Between a robot's tool flange and its torch sits a hollow shock sensor. It needs a holder that always puts the torch back in the same position.

Datum: front face of a 3 mm insulating disc on the flange; forward is positive.
- The disc has a 39.97 mm spigot, 3.5 mm high.
- Six M4 screws on a 60 mm circle from 30°, in insulating sleeves 5.8 mm outside and 10.8 mm long that also pass the disc, with 9 mm collars. A 4 mm insulating ceramic dowel at 15° on that circle projects 4.5 mm.
- Sensor: shoulder at 35 mm; spigot 27.97 mm, 11 mm long, with 4 mm locking dimples at 29 mm, at 0° and 90°; 4 mm dowel hole at radius 17.5 mm, 210°.
- An 18 mm power hose passes through. A 4 mm lead beside it must come out at 270° to a plug 44 mm off the axis.
- Load: 60 N and 10 N m.

400 a year.

The load is small and the fits are all round, so the mount is turned from 6061-T6, which keeps weight off the wrist.

A 74 mm flange takes the screw circle. It is 8 mm thick: with the 3 mm disc that makes 11 mm, just more than the insulating sleeves, so the screws clamp. Their 6 mm holes keep the mount off the screws. A 40 mm recess, 3.8 mm deep, centres on the disc, and a blind 4 mm hole takes its dowel.

The 44 mm neck has a 28 mm bore for the sensor's spigot, wide enough for hose and lead side by side. Its 8 mm wall holds two M6 threads at 29 mm, at 0° and 90°; dog-point screws there enter the sensor's dimples. A dowel hole in the front face sets the sensor's angle.

A 12 mm window at 270°, 17 mm from the datum, lets the lead out behind its plug.

The part in CadQuery (millimetres):

```python
"""Torch mount. Its axis is z, which runs forward from the wrist centre; the datum, the disc's front face, lies at z = 103."""

import math
import cadquery as cq

FLANGE_X = 100  # wrist centre to the tool flange
BREAK = 0.5  # chamfer of turned edges
SHEET = 3
DRILL_POINT = 140


def polar(radius, angle):
    return (radius * math.cos(math.radians(angle)), radius * math.sin(math.radians(angle)))


def blind_ream(d, depth):
    """The room of a reamed hole that runs down from the origin, with its drill point."""
    point = d / 2 / math.tan(math.radians(DRILL_POINT) / 2)
    return (
        cq.Workplane("XZ")
        .polyline([(0, 0), (d / 2, 0), (d / 2, -depth), (0, -depth - point)])
        .close()
        .revolve(360, (0, 0, 0), (0, 1, 0))
    )


CABLE_BORE = 40  # the recess that takes the disc's spigot
TOOL_DOWEL = polar(30, 15)
MOUNT_X = FLANGE_X + SHEET
SENSOR_X = 138
MOUNT_D, MOUNT_NECK, MOUNT_T, TOOL_PILOT = 74, 44, 8, 3.5
SLEEVED_HOLE = 6
SENSOR_PILOT = 28
SENSOR_LOCK_X = 132
SENSOR_DOWEL = polar(17.5, 210)
LEAD_WINDOW_X = 120

disc_r, neck_r = MOUNT_D / 2, MOUNT_NECK / 2
recess_r, pilot_r = CABLE_BORE / 2, SENSOR_PILOT / 2
disc_end = MOUNT_X + MOUNT_T
recess_end = MOUNT_X + TOOL_PILOT + 0.3

# half section of the turned blank
blank = (
    cq.Workplane("XZ")
    .polyline([
        (recess_r + BREAK, MOUNT_X),
        (disc_r - BREAK, MOUNT_X),
        (disc_r, MOUNT_X + BREAK),
        (disc_r, disc_end - BREAK),
        (disc_r - BREAK, disc_end),
        (neck_r, disc_end),
        (neck_r, SENSOR_X - BREAK),
        (neck_r - BREAK, SENSOR_X),
        (pilot_r + BREAK, SENSOR_X),
        (pilot_r, SENSOR_X - BREAK),
        (pilot_r, recess_end + BREAK),
        (pilot_r + BREAK, recess_end),
        (recess_r, recess_end),
        (recess_r, MOUNT_X + BREAK),
    ])
    .close()
    .revolve(360, (0, 0, 0), (0, 1, 0))
)

screws = (
    cq.Workplane("XY", origin=(0, 0, MOUNT_X))
    .polarArray(30, 30, 360, 6)
    .circle(SLEEVED_HOLE / 2)
    .extrude(MOUNT_T)
)
dowel = (
    blind_ream(4, 5.5)
    .rotate((0, 0, 0), (1, 0, 0), 180)
    .translate((*TOOL_DOWEL, MOUNT_X))
)
sensor_screw_x = cq.Workplane("YZ", origin=(neck_r, 0, SENSOR_LOCK_X)).circle(3).extrude(-9)
sensor_screw_y = cq.Workplane("XZ", origin=(0, neck_r, SENSOR_LOCK_X)).circle(3).extrude(9)
sensor_dowel = blind_ream(4, 7).translate((*SENSOR_DOWEL, SENSOR_X))
lead_window = cq.Workplane("XZ", origin=(0, -neck_r, LEAD_WINDOW_X)).circle(6).extrude(-12)

result = (
    blank
    .cut(screws)
    .cut(dowel)
    .cut(sensor_screw_x)
    .cut(sensor_screw_y)
    .cut(sensor_dowel)
    .cut(lead_window)
)
```
